Wanted: the lower cover of a small gearbox that turns a sweeping brush under a robot vacuum. It also has to guide the brush's spindle. Measure from the motor's axis and face, x toward the spindle, z down, mm.

The case's rim is at z = 12.2, radius 12 round the motor, 13.2 round the gears up to the spindle at x = 40.5. It has two locating holes, 2.1 across and 3.2 deep, at (-5, ±7.9). Gear pins of 2 x 14 start at z = 1 at x = 13.5 and 27; the gears on them end at z = 8.4 and 11.5. The acetal spindle tapers from 7.0 at z = 12.2 to 6.76 at z = 23.3, and the brush hub begins at 24.0.

The box stands on two posts at (20, ±16), z = 13.8, with 2.9 mm screws from above. The robot's floor, z = 20.8 to 23.3, has a 10.8 hole round the spindle. Torque is 0.025 N m, 0.08 when jammed, at 150 rpm, among dust and hair. 600,000 a year.

The spindle decides the material. It turns directly in this cover, and nylon runs well against acetal without a separate bush, which ABS would not do for long.

The bearing is a sleeve that goes through the robot's floor and ends flush with its underside, 0.7 mm above the hub. Its bore tapers with the spindle, from 7.18 to 6.95 mm, so the play is about 0.2 mm along the whole length and the core still pulls. That play also allows for some swelling of the nylon. The sleeve is 10.2 mm outside at its end, inside the 10.8 mm hole.

The plate is 1.6 mm thick, just the distance from rim to posts, with an ear over each post. Two 2 mm pegs place it on the case before the screws go in. Bosses inside keep the gears up with 0.15 mm of play, and blind holes shut in the pins.

The model, in build123d:

```python
"""Brush cover."""

import math
from build123d import *

DRAFT, RIB_DRAFT = 1, 0.6
CLEAR = 3.3
PIN = 2
PIN_L = 14
BELLY = 9.5
PINION_TEETH = 12
PIN_SEAT = 1
BRUSH_MODULE = 0.5
BRUSH_TEETH = 42
BRUSH_GEAR_L = 6.2
BRUSH_PITCH = BRUSH_MODULE * (PINION_TEETH + BRUSH_TEETH) / 2
BRUSH_L = 3 * BRUSH_PITCH
BRUSH_LEVELS, BOX_FLOOR, BOX_DEPTH, BOX_R, BOX_NOSE_R, BOX_SEAT = (2.2, 5.3, 8.6), 1.6, 12.2, 13.2, 12, 19
BOX_TOP = BOX_SEAT + BOX_DEPTH + BOX_FLOOR
BOX_EARS = (20, 16)
SHAFT_D = 7
SIDES = (-1, 1)  # the two signs of y


def lean(height, angle=DRAFT):
    return abs(height) * math.tan(math.radians(angle))


def polar(r, angle):
    return r * math.cos(math.radians(angle)), r * math.sin(math.radians(angle))


def both(*points):
    """The points and their mirror images across y = 0, the line through the gears' axes."""
    return [(x, side * y) for x, y in points for side in SIDES]


def sketch(*path):
    """A closed outline: (x, y) is a corner, (x, y, r) a rounded one, ((x, y), (x, y)) an arc through the first point to the second."""
    is_arc = lambda p: isinstance(p[0], tuple)
    ends = [p[1] if is_arc(p) else p[:2] for p in path]
    edges = [Edge.make_three_point_arc(a, p[0], b) if is_arc(p) else Edge.make_line(a, b) for a, b, p in zip(ends[-1:] + ends, ends, path)]
    face = Face(Wire(edges))
    for x, y, r in (p for p in path if len(p) == 3 and p[2] > 0):
        face = face.fillet_2d(r, [face.vertices().sort_by_distance((x, y, 0))[0]])
    return face if face.normal_at().Z > 0 else Face(Wire([e.reversed() for e in face.outer_wire().order_edges()[::-1]]))


def rect(x0, x1, y0, y1, r=0, grow=0):
    (x0, x1), (y0, y1), r = sorted((x0, x1)), sorted((y0, y1)), r and r + grow
    return sketch((x0 - grow, y0 - grow, r), (x1 + grow, y0 - grow, r), (x1 + grow, y1 + grow, r), (x0 - grow, y1 + grow, r))


def oblong(x, y, length, width, r=0, grow=0):
    return rect(x - length / 2, x + length / 2, y - width / 2, y + width / 2, r, grow)


def prism(face, z0, z1, draft=DRAFT, on=Plane.XY):
    """The sketch, lying at z0, drawn out to z1 and narrowing on its way."""
    if z1 < z0:
        upright = prism(face, -z0, -z1, draft)
        return upright.mirror(Plane.XY).moved(on.location)
    solid = Solid.extrude(face, (0, 0, z1 - z0))
    if draft:
        solid = solid.draft([f for f in solid.faces() if abs(f.normal_at().Z) < 0.5], Plane.XY, draft)
    return solid.moved(on.location * Pos(0, 0, z0))


def pad(faces, z0, z1, draft=DRAFT, on=Plane.XY, mode=Mode.ADD):
    add([prism(face, z0, z1, draft, on) for face in (faces if isinstance(faces, list) else [faces])], mode=mode)


def cone(x, y, d, root, tip, draft=RIB_DRAFT):
    """A round post that is d across at its tip."""
    base = Plane((x, y, root), x_dir=(1, 0, 0), z_dir=(0, 0, tip - root))
    if not draft:
        return Solid.make_cylinder(d / 2, abs(tip - root), base)
    return Solid.make_cone(d / 2 + lean(tip - root, draft), d / 2, abs(tip - root), base)


def bosses(points, d, root, tip, draft=RIB_DRAFT, on=Plane.XY):
    add([cone(x, y, d, root, tip, draft).moved(on.location) for x, y in points])


def holes(points, d, mouth, end, draft=0, on=Plane.XY):
    add([cone(x, y, d, mouth, end, draft).moved(on.location) for x, y in points], mode=Mode.SUBTRACT)


def case_plan(nose, r, pitch, grow=0):
    """Outline of a three-stage gear case, from the motor's axis along +x."""
    nose, r = nose + grow, r + grow
    turn = math.degrees(math.acos((nose - r) / pitch))
    (x0, y0), (x1, y1), (x2, y2) = polar(nose, turn), polar(r, turn), polar(r, (turn + 90) / 2)
    return sketch((x0, y0), ((-nose, 0), (x0, -y0)), (pitch + x1, -y1), ((pitch + x2, -y2), (pitch, -r)), (3 * pitch, -r), ((3 * pitch + r, 0), (3 * pitch, r)), (pitch, r), ((pitch + x2, y2), (pitch + x1, y1)))


BRUSH_PINS = [(BRUSH_PITCH, 0), (2 * BRUSH_PITCH, 0)]
BOX_PEGS = both((-5, 7.9))

face, end = BOX_DEPTH + BOX_FLOOR, BOX_TOP - BELLY
with BuildPart() as part:
    pad([case_plan(BOX_NOSE_R, BOX_R, BRUSH_PITCH), oblong(BOX_EARS[0], 0, 6.6, 2 * BOX_EARS[1] + 6.6, 1.5)], BOX_DEPTH, face, 0)
    for pin, level in zip(BRUSH_PINS, BRUSH_LEVELS):
        bosses([pin], 4.4, BOX_DEPTH, level + BRUSH_GEAR_L + 0.15)
    bosses(BOX_PEGS, PIN, BOX_DEPTH, BOX_DEPTH - 3, 0)
    bosses([(BRUSH_L, 0)], SHAFT_D + 3.2, face, end)
    holes([(BRUSH_L, 0)], SHAFT_D - 0.05, BOX_DEPTH, end, RIB_DRAFT)
    bosses(BRUSH_PINS, 4.4, face, PIN_SEAT + PIN_L + 1.2)
    holes(BRUSH_PINS, PIN + 0.05, BRUSH_LEVELS[0], PIN_SEAT + PIN_L + 0.2)  # blind, as in the case: the pins are shut in
    holes(both(BOX_EARS), CLEAR, BOX_DEPTH, face)

result = part.part
```
